A palm-sized walking toy has one of these on each flank, half a turn apart, to drive its legs; 400,000 a year. Measured outward from the middle plane, the case's bearing is a 4.95 mm bore from 6.4 to 11.2. The steel axle, a hexagon 1.7 mm across flats, ends at 12.5, and a gear's hub on it needs a stop at 5.4. The leg has a 4.2 mm bore, 4.5 mm off the axle, from 14.8 to 20.8, where its draft leaves 4.07 mm, with a sunk space over 6 mm across beyond. It must snap on by hand, turn freely and come off again. For another figure, an eccentric 12.6 mm across, offset 2.2 mm toward the leg's pivot, is needed between 12.6 and 14.6. A 2 mm pin through a case hole, 9.4 mm from the axle, is available for setting the angle. Stall torque is 10.8 mN m.

Everything stacks on one axis, so this is one moulding in smoky ABS, the same on both flanks. A 4.8 mm journal runs in the case and ends at 5.4, where the gear's hub stops on it. A disc 17.7 mm across and 1.2 thick stands 0.2 mm off the bearing's face. The eccentric follows, and spaces the leg from the disc.

The hexagonal socket is blind, so the axle bottoms at 12.5. Only its last 2.9 mm grips, on three narrow ribs, which a thumb can close.

A hexagon allows six positions. A notch in the disc's rim, opposite the leg's pin, takes the 2 mm setting pin and leaves one.

The leg's pin is a 4 mm post with a 1.4 mm slit and two barbs, 4.7 mm across. Each half bends about 0.3 mm over 5.4 mm, a strain of 1.5 × 1.3 × 0.31 / 5.4² = 2%. The barbs let go at 45 degrees. Two blades of the mould reach through the disc to form their undersides.

The model, in CadQuery:

```python
"""Crank."""

import math
import cadquery as cq

FINE_DRAFT = 0.6  # on posts, bosses and bores
LEAD_IN = 0.3
CRUSH, CRUSH_RIB_W, GRIP = 0.14, 0.3, 2.9  # across a fit that a thumb closes, on ribs that flatten; their width and length
BARB, BARB_W, BARB_H, POST_SLOT = 0.35, 2.2, 1.7, 1.4  # split posts
POST_SPRING = 5.4  # from the slit's foot to the barb; below it the post is solid
THROW = 4.5
HUB_L = 1
WHITE_Z = -4.4
HEX_AF = 1.7
AXLE_L = 25
TIMING_R = 9.4
TIMING_D = 2.1
CRANK_D, CRANK_Z, CAM_D, CAM_OFFSET, CAM_Z = 17.7, (11.4, 12.6), 12.6, 2.2, 14.6
JOURNAL_D = 4.8
JOURNAL_Z = HUB_L - WHITE_Z
CRANK_PIN_D, CRANK_CATCH_Z = 4, 21


def lean(height, draft=FINE_DRAFT):
    return abs(height) * math.tan(math.radians(draft))


def turning(profile, x=0):
    """A round solid about a vertical axis at x, from its (radius, z) profile."""
    points = [(0, profile[0][1]), *profile, (0, profile[-1][1])]
    return cq.Workplane("XZ", origin=(x, 0, 0)).polyline(points).close().revolve(360, (0, 0), (0, 1))


def boss(x, d, z0, z1, bevel):
    """A round boss that narrows from z0 to z1 by its draft, with a bevel round its end."""
    end = d / 2 - lean(z1 - z0)
    return turning([(d / 2, z0), (end, z1 - math.copysign(bevel, z1 - z0)), (end - bevel, z1)], x)


def hexagon(flats):
    """The diameter over the corners."""
    return 2 * flats / math.sqrt(3)


def shaft_socket(flats, z_mouth, z_end, play=0.02):
    """A drafted hexagon hole whose last length grips the shaft on three ribs."""
    z_ribs = z_end - GRIP
    depth = z_ribs - z_mouth
    bore = (
        cq.Workplane(origin=(0, 0, z_mouth))
        .polygon(6, hexagon(flats + 0.05 + 2 * lean(depth)))
        .extrude(depth, taper=FINE_DRAFT)
    )
    grip = cq.Workplane(origin=(0, 0, z_ribs)).polygon(6, hexagon(flats + 2 * play)).extrude(GRIP)
    wall, tip = flats / 2 + play, flats / 2 - CRUSH / 2
    rib = (
        cq.Workplane(origin=(0, 0, z_ribs))
        .polyline([(wall, -CRUSH_RIB_W / 2), (wall, CRUSH_RIB_W / 2), (tip, 0.04), (tip, -0.04)])
        .close()
        .extrude(GRIP)
    )
    for angle in (30, 150, 270):
        grip = grip.cut(rib.rotate((0, 0, 0), (0, 0, 1), angle))
    countersink = turning([(flats / 2 + 0.02, z_ribs), (tip, z_ribs + 0.02 + CRUSH / 2)])
    flare = (
        cq.Workplane(origin=(0, 0, z_mouth))
        .polygon(6, hexagon(flats + 0.1 + 2 * LEAD_IN))
        .workplane(offset=2 * LEAD_IN)
        .polygon(6, hexagon(flats + 0.1 - 2 * CRUSH))
        .loft(ruled=True)
    )
    return bore, grip, countersink, flare


def barb_windows(x, d, z_under, z_catch):
    """The room of the two core blades that form a split post's barbs."""
    z0, z1 = z_under - 0.5, z_catch - 0.25
    spread = 2 * lean(z1 - z0)
    return (
        cq.Workplane(origin=(x, 0, z0))
        .pushPoints([(0, d / 2 + 0.3), (0, -d / 2 - 0.3)])
        .rect(BARB_W + spread, 1 + spread)
        .extrude(z1 - z0, taper=FINE_DRAFT)
    )


def split_post(x, d, z_root, z_catch):
    """A pivot post, slit so that its two barbs give. They lead in at 30 degrees and let go at 45."""
    z_top = z_catch + BARB_H
    barbs = turning(
        [(d / 2 + more, z_catch + z) for more, z in ((-0.2, -0.25), (BARB, 0.3), (BARB, 0.6), (-0.3, BARB_H))], x
    ).intersect(
        cq.Workplane(origin=(x, 0, z_root)).rect(BARB_W, 2 * d).extrude(z_catch + 2 * BARB_H - z_root)
    )
    z_foot = z_catch - POST_SPRING
    foot = POST_SLOT / 2 - lean(z_top - z_foot)
    slit = (
        cq.Workplane("YZ", origin=(x, 0, 0))
        .polyline([(-foot, z_foot), (foot, z_foot), (POST_SLOT / 2, z_top), (-POST_SLOT / 2, z_top)])
        .close()
        .extrude(d, both=True)
    )
    return boss(x, d, z_root, z_top, bevel=0.3).union(barbs).cut(slit)


crank = cq.Workplane(origin=(0, 0, CRANK_Z[0])).circle(CRANK_D / 2).extrude(CRANK_Z[1] - CRANK_Z[0])
crank = crank.cut(
    cq.Workplane(origin=(-TIMING_R, 0, CRANK_Z[0])).circle(TIMING_D / 2).extrude(CRANK_Z[1] - CRANK_Z[0])
)  # timing notch
cam = (
    cq.Workplane(origin=(CAM_OFFSET, 0, CRANK_Z[1]))
    .circle(CAM_D / 2)
    .extrude(CAM_Z - CRANK_Z[1])
    .faces(">Z")
    .chamfer(0.3)
)  # the other figure's eccentric; here it spaces the leg
crank = crank.union(cam)
crank = crank.cut(
    cq.Workplane(origin=(THROW - 6.4, 0, CRANK_Z[1] + 1)).circle(1).extrude(CAM_Z - CRANK_Z[1] - 1)
)
crank = crank.union(boss(0, JOURNAL_D, CRANK_Z[0], JOURNAL_Z, bevel=0.3))
crank = crank.union(split_post(THROW, CRANK_PIN_D, CAM_Z, CRANK_CATCH_Z))
crank = crank.cut(barb_windows(THROW, CRANK_PIN_D, CRANK_Z[0], CRANK_CATCH_Z))
for tool in shaft_socket(HEX_AF, JOURNAL_Z, AXLE_L / 2):
    crank = crank.cut(tool)

result = crank
```
